Behind a toy spider trails a glossy egg that houses its salt water cell; design the right half, 100,000 a year. From the egg's centre (x outward from the closing plane, then y rearward and z up in brackets), it meets a neck 12.2 mm wide, from z −6.0 to 0.8, whose side at x 6.1 has a 2.6 mm stud at (−21.0, −0.7); 2.6 mm sockets of the left half at (−17.0, 14.4) and (−14.7, −10.8); 1.6 mm pegs of the cell bay at (−6.7, −7.7) and (5.0, −10.2), x 12.3; a loose contact's edge at (−16.9, −0.2), x 5.0; and an 8 × 2.4 mm roller at (11.5, −17.5), bearing 0.18 N. A lid, 8.2 mm wide on the crown and 27 mm down the back, on 2 mm pins at (−2, 17.6) follows, 0.25 mm proud, an ellipsoid of half-axes 24.7, 26.3 and 19.6 mm, tipped 20° down at the rear; its cam of 8.05 mm radius must be held shut and at 75°. The cell needs air and a drain.

The skin continues the lid's ellipsoid, as a 1 mm ABS shell drawn straight across the spider. Everything inside therefore runs along x.

Thick bosses would leave sink marks in the gloss. The sockets for the neck, the bay and the lid's pins are hollow down to the skin, with walls of about 0.8 mm round the pegs and 1.2 mm at the skin, and the two seam pegs are crossed ribs of 0.7 mm.

On a smooth skin, sink marks would show all the same: those tubes are thicker at the root than the 1 mm skin, the ribs of the seam pegs and of the contact grow to about 1 mm there, and the lid's spring rod, its two posts and the roller's post are solid, 2.4 to 2.9 mm thick there. So the mould is finished with polished dimples over the whole outside, like hammered metal, about 3 mm across and 0.1 mm deep. The marks are lost among them, the egg stays glossy, and 0.9 mm of skin is left under each. A dimple's rim slopes about 8° against the skin, which has at least 9° of draft 5 mm from the seam and none at it. Over those last 5 mm the dimples therefore fade to nothing, so as not to catch in the mould. The left half's designer is asked for the same finish. The toolmaker works it into the mould to an agreed sample plate, so the model's outside is smooth.

- **Roller:** it turns on a 1.6 mm peg, which is 5 mm long so that its end reaches into the left half.
- **Lid:** a rod 2.5 mm thick at its tip grows from the skin and bends 0.7 mm as the cam passes. It saves a separate spring. Two posts stop the lid at either end.
- **Contact:** a rib stands 0.15 mm outside its edge and shuts it in.
- **Closing:** a hook on an arm about 11 mm long catches the other half at the bottom. Its window and the slots in the underside let in air and drain brine.

A shallow groove along the seam hides small steps between the halves.

The model, in build123d:

```python
"""Abdomen right, about the egg's centre, with y to the rear and z up. It lies toward -x, so the brief's outward x is negative here.
The neck's figures are taken from the spider's own origin, from which the egg's centre is at ABDOMEN_AT."""

import functools
import math
from build123d import *

WALL, EGG_WALL = 1.2, 1             # outer shells; the abdomen's halves
THIN = 1.1                          # inner walls
DRAFT, CORE_DRAFT = 1, 0.6
PLAY = 0.1                          # running gap a side
GRIP = 0.04                         # light press of pegs, tenons and seats, which locate what hooks and shells keep in
BARB, HOOK_T, HOOK_TIP = 0.5, 1, 1.3        # snap hooks
LEAD_IN = 0.3
PEG, PEG_LENGTH = 1.6, 2.2
POST = 2.4
STOUT_PEG, STOUT_LENGTH, STOUT_GRIP = 2.6, 2.6, 0.07        # the pegs that carry the abdomen
RIB = 0.8                           # ribs and the walls of bosses behind the abdomen's skin
SEAM_GAP = 0.16
HIP_X = 18
SOCKET_WALL, DECK_Z = 2.6, 14.3
FINE = 0.3
PINION_TEETH = 8
FIRST_TEETH = 57
CRANK_Z = 15.7
MOTOR_BEARING = 145
MOTOR_D = 6
MOTOR_LENGTH = 12
MOTOR_FACE_X = 2
CASE_X = 6.1
NECK_Z = (15.5, 22.3)
NECK_END = 23.7
NECK_PEG, NECK_PEG_LENGTH = (22.2, 20.8), 2         # high on the neck's end, where the abdomen is deep enough for its socket
LEAD_HOOK = (-10, 0, 23.3)
ABDOMEN_AT, ABDOMEN_RADII, ABDOMEN_TILT = (0, 43.2, 21.5), (24.7, 26.3, 19.6), -20
STRIP_W, STRIP_FRONT, DOOR_W, DOOR_SILL, DOOR_FLARE = 8.2, -10, 27, -9, (-6.8, -2.6, 0, 3.6)
HATCH_PROUD = 0.25
HATCH_GAP = 0.15
HATCH_FACING = 45
HATCH_OPENS = 75
HATCH_PIVOT = (0, -2, 17.6)
HATCH_PIN = (2, 1.9)
STOP_LUG, DETENT = (5.2, 268, 2.2), (8.6, 262, 2.5)     # distance and bearing from the pivot, diameter
DETENT_X = (2, 19)
SEAM_PEGS, SEAM_INSET = [-62, -155], 1.8        # angles round the seam from the crown
ROLLER_Y, ROLLER_D, ROLLER_W = 11.5, 8, 2.4     # runs on the third peg of the seam
VENT_Y, VENT = (-5, -2, 1), (5.6, 1.4)             # air for the cell and a drain, under the abdomen
CELL_AT = (0, -9, -8.8)
CELL_TILT = -12
CELL_W = 22
CELL_FLOOR = 1
CATHODE_T = 0.5
MESH_T = 0.3
FABRIC_T = 0.5
ANODE_T = 0.5
BAY_PEGS = (4, 16)
CONTACT_X = 3
CONTACT_W = 4
CONTACT_Y, CONTACT_SLOPE = (-7.5, -2.6, 3.6), 15        # tag, root of the arm, nose
TAG_HOLE = (0.8, 2.1)
MOTOR_YZ = Vector(0, CRANK_Z) + Vector(FINE * (PINION_TEETH + FIRST_TEETH) / 2, 0).rotate(Axis.Z, MOTOR_BEARING)
ROLLER_AT = Vector(0, ROLLER_Y, ROLLER_D / 2 - ABDOMEN_AT[2])
HATCH_PLANE = Plane.XY.rotated((-HATCH_FACING, 0, 0))
CELL_PLACE = Rot(CELL_TILT, 0, 0) * Pos(CELL_AT)
ANODE_Z = CELL_FLOOR + CATHODE_T + FABRIC_T
TAB_Z = {-1: CELL_FLOOR + MESH_T, 1: ANODE_Z + ANODE_T}         # the cathode's tab is on the right, the anode's on the left
CONTACT_DROP = (CONTACT_Y[2] - CONTACT_Y[1]) * math.tan(math.radians(CONTACT_SLOPE))
X, Y, Z = Vector(1, 0, 0), Vector(0, 1, 0), Vector(0, 0, 1)
CELL_OUT = Y.rotate(Axis.X, CELL_TILT)
LUG_AT, DETENT_AT = (Vector(HATCH_PIVOT) + Y.rotate(Axis.X, bearing) * reach for reach, bearing, _ in (STOP_LUG, DETENT))
HOOKS = {"retainer": (Plane((HIP_X - SOCKET_WALL / 2 - PLAY, 0, 5.6), x_dir=X, z_dir=-Z), 8, 2.6, 0),
         "case": (Plane((CASE_X + PLAY / 2, 11.8, 11), x_dir=-X, z_dir=Z), 7.2, 2.6, 0),
         "head": (Plane((14.4, -7.15, DECK_Z - THIN), x_dir=Y, z_dir=-Z), 11, 1.8, 40),
         "motor": (Plane((MOTOR_FACE_X - MOTOR_LENGTH - PLAY, MOTOR_YZ.X - (MOTOR_D + PLAY) / 2, MOTOR_YZ.Y), x_dir=Y, z_dir=-X), 4.3, 2.2, 0),
         "leads": (Plane(LEAD_HOOK, x_dir=Z, z_dir=-X), 4.2, 3, 0),
         **{f"abdomen {side}": (Plane((-sign * PLAY / 2, 5.5 - sign * (BARB + PLAY / 2) / 2, -17.3), x_dir=Y * sign, z_dir=-X * sign), 15, 2.2, 0)
            for side, sign in (("left", 1), ("right", -1))}}


def rod(at, way, d, length, draft=0):
    """A round bar from a point along a direction; with draft it grows on its way."""
    plane = Plane(Vector(at), z_dir=Vector(way))
    if draft:
        return Solid.make_cone(d / 2, d / 2 + length * math.tan(math.radians(draft)), length, plane)
    return Solid.make_cylinder(d / 2, length, plane)


def peg(at, way, d=PEG, length=PEG_LENGTH):
    """A peg with a lead-in at its tip."""
    bar = rod(at, way, d, length)
    return bar.chamfer(LEAD_IN, None, [bar.edges().filter_by(GeomType.CIRCLE).sort_by(Axis(at, way))[-1]])


def peg_hole(at, way, d=PEG, depth=PEG_LENGTH + 0.4, grip=GRIP):
    """A six-sided hole. A round peg beds into its flats as into six ribs, and so holds without splitting the boss."""
    corners = [Vector((d - grip) / math.sqrt(3), 0).rotate(Axis.Z, angle) for angle in range(0, 360, 60)]
    return Plane(Vector(at), z_dir=Vector(way)) * Solid.extrude(Face(Wire.make_polygon(corners)), Z * depth)


def stout_hole(at, way):
    return peg_hole(at, way, STOUT_PEG, NECK_PEG_LENGTH + 0.4, STOUT_GRIP)


def drafted_bar(x, width, z):
    """A bar between two x and two z. It has these sizes at its top, and grows downward."""
    grown = 2 * (z[1] - z[0]) * math.tan(math.radians(CORE_DRAFT))
    with BuildPart() as bar:
        with BuildSketch(Plane((sum(x) / 2, 0, z[0]))):
            Rectangle(x[1] - x[0] + grown, width + grown)
        extrude(amount=z[1] - z[0], taper=CORE_DRAFT)
    return bar.part


def hook_window(name):
    """The way by which the mould reaches the catch of a hook."""
    place, _, width, ramp = HOOKS[name]
    return place * drafted_bar((0, THIN), width + 2 * PLAY, (-18, THIN)).split(Plane.XY.rotated((0, -ramp, 0)), Keep.BOTTOM)


def hook(name, barb=BARB):
    """A snap arm with a barb and a lead-in of 30 degrees."""
    place, length, width, ramp = HOOKS[name]
    rise = barb * math.tan(math.radians(ramp))
    arm = drafted_bar((-HOOK_T, barb), width, (-length, rise + HOOK_TIP))
    return place * arm.split(Plane((barb, 0, rise + 0.3), z_dir=X.rotate(Axis.Y, -30)), Keep.BOTTOM) - hook_window(name)


def block(x, y, z):
    """A box between two x, two y and two z."""
    return Solid.make_box(*(abs(b - a) for a, b in (x, y, z)), Plane((min(x), min(y), min(z))))


def ellipsoid(radii, inset=0):
    ball = Solid.make_sphere(1, Plane((0, 0, 0), x_dir=(0, 0, -1), z_dir=X))
    a, b, c = (r - inset for r in radii)
    return ball.transform_geometry(Matrix([[a, 0, 0, 0], [0, b, 0, 0], [0, 0, c, 0], [0, 0, 0, 1]]))


@functools.cache
def egg(inset=0):
    return ellipsoid(ABDOMEN_RADII, inset).rotate(Axis.X, ABDOMEN_TILT)


def egg_point(angle, inset, x=0, further=0):
    """A point of egg(inset) at an angle from the crown toward the rear, and so much further in along its normal."""
    a, b, c = (r - inset for r in ABDOMEN_RADII)
    size, sin, cos = math.sqrt(1 - (x / a) ** 2), math.sin(math.radians(angle)), math.cos(math.radians(angle))
    point = Vector(x, b * size * sin, c * size * cos) - Vector(0, sin / b, cos / c).normalized() * further
    return point.rotate(Axis.X, ABDOMEN_TILT)


@functools.cache
def hatch_zone(grown):
    """What the hatch takes of the abdomen: a narrow strip on the crown, which flares into a door down the back."""
    strip, door = STRIP_W / 2 + grown, DOOR_W / 2 + grown
    lift = Z.rotate(Axis.X, -16)        # the flare's edge runs the way that the door lifts there
    with BuildPart() as zone:
        with BuildSketch(Plane((0, STRIP_FRONT - 3 * grown, 9))):
            RectangleRounded(2 * strip, 15, 2.2, align=(Align.CENTER, Align.MIN))
        extrude(amount=20)
        with BuildSketch(Plane(HATCH_PLANE.z_dir * 19.2 - lift * 10, x_dir=X, z_dir=HATCH_PLANE.z_dir)):
            with BuildLine():
                flare = Spline(*((x, y - grown) for x, y in zip((strip, strip + 2.8, door - 2.2, door), DOOR_FLARE)), tangents=((0.1, 1), (0, 1)))
                Polyline((0, DOOR_FLARE[0] - 8), (strip, DOOR_FLARE[0] - 8), flare @ 0)
                Polyline(flare @ 1, (door, 15), (0, 15))
                mirror(about=Plane.YZ)
            make_face()
        extrude(amount=18, dir=lift)
        with BuildSketch(Plane.XZ.rotated((CELL_TILT, 0, 0)).offset(-9)):
            with Locations((0, DOOR_SILL - grown)):
                RectangleRounded(2 * door, 22, 1.8, align=(Align.CENTER, Align.MIN))
        extrude(amount=-25)
    return zone.part


def contact_place(side):
    return CELL_PLACE * Pos(side * CONTACT_X, 0, TAB_Z[side] + CONTACT_DROP)


def abdomen_openings(side):
    """For the neck, the vents and the roller."""
    with BuildPart() as opening:
        with BuildSketch(Plane.YZ.shift_origin(Vector(0, NECK_END + 1.3, sum(NECK_Z) / 2) - ABDOMEN_AT)):
            Rectangle(10, NECK_Z[1] - NECK_Z[0] + PLAY, align=(Align.MAX, Align.CENTER))
        extrude(amount=CASE_X + 0.02, dir=X * side, taper=DRAFT)
        with BuildSketch(Plane.XY.offset(-ABDOMEN_AT[2])):
            with Locations(*((0, y) for y in VENT_Y)):
                SlotOverall(*VENT)
        extrude(amount=4)
        add(rod(ROLLER_AT, X * side, ROLLER_D + 6 * PLAY, ROLLER_W / 2 + 2 * PLAY))
    return opening.part.solids()


def cored_boss(at, way, hole):
    """A tube from a point out to the skin, hollow down to it, which lessens the sink mark."""
    return rod(at, way, hole + 2 * RIB, 25, CORE_DRAFT) - rod(at, way, hole - 2 * LEAD_IN, 25, -CORE_DRAFT)


def crossed_ribs(angle, reach=0):
    """What a peg of the right half's seam is made of, from its tip to the skin. One of the two ribs reaches so much further outward."""
    at, half = egg_point(angle, EGG_WALL, 0, SEAM_INSET), STOUT_PEG / 2
    place = Plane(at + X * STOUT_LENGTH, x_dir=egg_point(angle, EGG_WALL) - at, z_dir=X)
    return place * (drafted_bar((-half, half + reach), RIB - PLAY, (-25, 0)) + drafted_bar(((PLAY - RIB) / 2, (RIB - PLAY) / 2), STOUT_PEG, (-25, 0)))


side = -1

way, neck, name = X * side, Vector(0, *NECK_PEG) - Vector(ABDOMEN_AT), "abdomen left" if side > 0 else "abdomen right"
edge = way * (STRIP_W / 2 + HATCH_GAP)
lug = (LUG_AT - HATCH_PIVOT).rotate(Axis.X, HATCH_OPENS)
open_stop = lug + HATCH_PIVOT + X.cross(lug).normalized() * (STOP_LUG[2] + POST + 0.04) / 2
shut_stop = egg_point(75, WALL - HATCH_PROUD, DOOR_W / 2, POST / 2)
seam = [egg_point(angle, EGG_WALL, 0, SEAM_INSET) for angle in SEAM_PEGS]
pivot, socket, axle = edge + HATCH_PIVOT, neck + way * (CASE_X + 0.02), ROLLER_AT + way * (ROLLER_W / 2 + 2 * PLAY)
bay = [(CELL_PLACE * Pos(side * (CELL_W / 2 + THIN + 0.2), y, -PLAY)).position for y in BAY_PEGS]
keeper = Plane((contact_place(side) * Pos(side * (CONTACT_W / 2 + 1.5 * PLAY), CONTACT_Y[0], TAG_HOLE[1])).position, x_dir=CELL_OUT, z_dir=-way)
with BuildPart() as room:
    add(egg(EGG_WALL))
    add([cored_boss(pivot, way, HATCH_PIN[0] + 2 * PLAY), cored_boss(socket, way, STOUT_PEG), *(cored_boss(at, way, PEG) for at in bay)], mode=Mode.SUBTRACT)
    add([rod(at, way, POST, 25, CORE_DRAFT) for at in (open_stop + edge, (side * (DOOR_W / 2 - 1.5), shut_stop.Y, shut_stop.Z))], mode=Mode.SUBTRACT)
    add(keeper * drafted_bar((-THIN, THIN), RIB, (-25, 0)), mode=Mode.SUBTRACT)
    if side > 0:
        add([cored_boss(axle, X, PEG), *(cored_boss(at - X * 0.5, X, STOUT_PEG) for at in seam)], mode=Mode.SUBTRACT)
    else:
        add([rod(axle, -X, POST, 25, CORE_DRAFT), *(crossed_ribs(angle, SEAM_INSET) for angle in SEAM_PEGS)], mode=Mode.SUBTRACT)
with BuildPart() as half:
    add(egg())      # smooth here: its dimples, 0.1 deep, are a finish of the mould
    add(room.part, mode=Mode.SUBTRACT)
    split(bisect_by=Plane.YZ, keep=Keep.TOP if side > 0 else Keep.BOTTOM)
    add(block((-SEAM_GAP / 2, SEAM_GAP / 2), (-30, 30), (-30, 30)) - egg(WALL / 3), mode=Mode.SUBTRACT)       # the seam's shadow line
    add(hatch_zone(HATCH_GAP) - rod(Vector(0, shut_stop.Y, shut_stop.Z) - way, way, POST - 0.3, 25, CORE_DRAFT), mode=Mode.SUBTRACT)
    add(abdomen_openings(side), mode=Mode.SUBTRACT)
    add(hook(name) & egg(WALL / 2))
    add([hook_window(name), stout_hole(socket, way), *(peg_hole(at, way) for at in bay)], mode=Mode.SUBTRACT)
    add(rod(pivot, way, HATCH_PIN[0] + 2 * PLAY, HATCH_PIN[1]), mode=Mode.SUBTRACT)
    spring = rod(DETENT_AT + way * DETENT_X[0], way, DETENT[2], 25, CORE_DRAFT)
    add(spring.chamfer(LEAD_IN, None, [spring.edges().filter_by(GeomType.CIRCLE).sort_by(SortBy.RADIUS)[0]]) & egg(WALL / 2))
    if side > 0:
        add([peg_hole(axle, X), *(rod(at, X, STOUT_PEG - GRIP, STOUT_LENGTH + 0.4, -CORE_DRAFT) for at in seam)], mode=Mode.SUBTRACT)
    else:
        add([peg(at, X, STOUT_PEG, STOUT_LENGTH) & crossed_ribs(angle) for at, angle in zip(seam, SEAM_PEGS)])
        add(peg(axle, X, length=ROLLER_W + 4 * PLAY + PEG_LENGTH))

result = half.part
```
